Design the part that holds the paste of one negative plate in a 2 V, 490 Ah flooded lead-acid cell, and collects its current. Sizes are from the middle of the plate's lower edge, y across and z up.

- It faces positive plates 180 mm wide and 302 mm high. Separators leave 4.5 mm for its thickness.
- It takes at least 190 cm³ of paste, pressed in as it lies flat and struck level. The paste must stay in for 15 years.
- It stands on two ridges at y = ±72, with crests 2.5 mm thick at z = -5, and must not slide across them. Ridges at y = ±38 carry the other polarity: keep clear.
- A connecting strap is cast round its top end, from z = 329 to 335, between y = 41 and 67.
- Current: 7 A for ten hours, 640 A for one second.
- Water is added no more than every two years.
- 160,000 a year.

Paste has little strength, so the grid must key it from both sides and still leave it most of the room. A 5 mm frame, 180 x 302 mm, holds 9 upright wires in one half of its thickness and 19 level wires in the other. The paste passes behind every wire. The wires fill about 29 of the window's 224 cm³, which leaves 195 cm³.

Lead with 1.7% antimony is harder than pure lead, and the low antimony content limits gassing and so water loss. At this number the grid is pressure die cast. It parts in its middle plane, and every bar has 8° of draft.

The lug is 26 mm wide and the full 4.5 mm thick. A short gives 640 / 116 = 5.5 A/mm², which warms lead by about 4 K in a second.

Two forked feet straddle the ridges. Their notches are 3.5 mm wide at the seat, 0.5 mm clear each side, and flare to 7 mm so that they find the crests as the pack is lowered.

The part in CadQuery (millimetres):

```python
"""Negative grid. Upright wires lie in one half of the frame and level wires in the other, so that the paste weaves round them."""

import math

import cadquery as cq

GRID_DRAFT = 8
REST_Z = 31
NEG_PRISMS = (-72, 72)
FOOT_H = 5
PLATE_H = 302
PLATE_Z = REST_Z + FOOT_H
FOOT_W, FORK_H, FORK_W, FORK_MOUTH = 12, 4, 3.5, 7  # each foot straddles its prism
NEG_T = 4.5
PLATE_W, LUG_W = 180, 26
FRAME, WIRE_W, WINDOWS = 5, 2.5, (10, 20)
STRAP_Z = 365
POST_Y = 54
LUG_DIP = 6
LUG_TOP = STRAP_Z + LUG_DIP - PLATE_Z
FLARE = NEG_T / 2 * math.tan(math.radians(GRID_DRAFT))  # growth of an opening from the middle plane to a face


def cast_bar(y, z0, z1, width, thickness):
    """A bar of a grid, drafted both ways from the plate's middle plane."""
    return (
        cq.Workplane("YZ", origin=(0, y, (z0 + z1) / 2))
        .rect(width, z1 - z0)
        .extrude(thickness / 2, taper=GRID_DRAFT)
        .mirror("YZ", union=True)
    )


def lug(y, thickness):
    return cast_bar(y, PLATE_H - FRAME / 2, LUG_TOP, LUG_W, thickness)


def forks(prisms):
    """The flared notches by which a plate's feet find their prisms, and keep the plate from sliding across the jar."""
    notches = cq.Workplane("YZ", origin=(-NEG_T / 2, 0, 0))
    for y in prisms:
        notches = notches.polyline(
            [
                (y - FORK_MOUTH / 2, -FOOT_H - FORK_H),
                (y + FORK_MOUTH / 2, -FOOT_H - FORK_H),
                (y + FORK_W / 2, -FOOT_H),
                (y - FORK_W / 2, -FOOT_H),
            ]
        ).close()
    return (
        notches.offset2D(FLARE, "intersection")
        .extrude(NEG_T / 2, taper=GRID_DRAFT)
        .mirror("YZ", union=True)
    )


wide, high = PLATE_W - 2 * FRAME, PLATE_H - 2 * FRAME

opening = (
    cq.Workplane("YZ", origin=(-NEG_T / 2, 0, PLATE_H / 2))
    .rect(wide + 2 * FLARE, high + 2 * FLARE)
    .extrude(NEG_T / 2, taper=GRID_DRAFT)
    .mirror("YZ", union=True)
)
grid = cast_bar(0, 0, PLATE_H, PLATE_W, NEG_T).cut(opening)
grid = grid.union(lug(POST_Y, NEG_T))
for y in NEG_PRISMS:
    grid = grid.union(cast_bar(y, -FOOT_H - FORK_H, FRAME / 2, FOOT_W, NEG_T))
grid = grid.cut(forks(NEG_PRISMS))

middle = cq.Workplane("YZ", origin=(0, 0, PLATE_H / 2))
upright_wires = (
    middle.rarray(wide / WINDOWS[0], 1, WINDOWS[0] - 1, 1)
    .rect(WIRE_W, high + FRAME)
    .extrude(-NEG_T / 2, taper=GRID_DRAFT)
)
middle = cq.Workplane("YZ", origin=(0, 0, PLATE_H / 2))
level_wires = (
    middle.rarray(1, high / WINDOWS[1], 1, WINDOWS[1] - 1)
    .rect(wide + FRAME, WIRE_W)
    .extrude(NEG_T / 2, taper=GRID_DRAFT)
)

result = grid.union(upright_wires).union(level_wires)
```
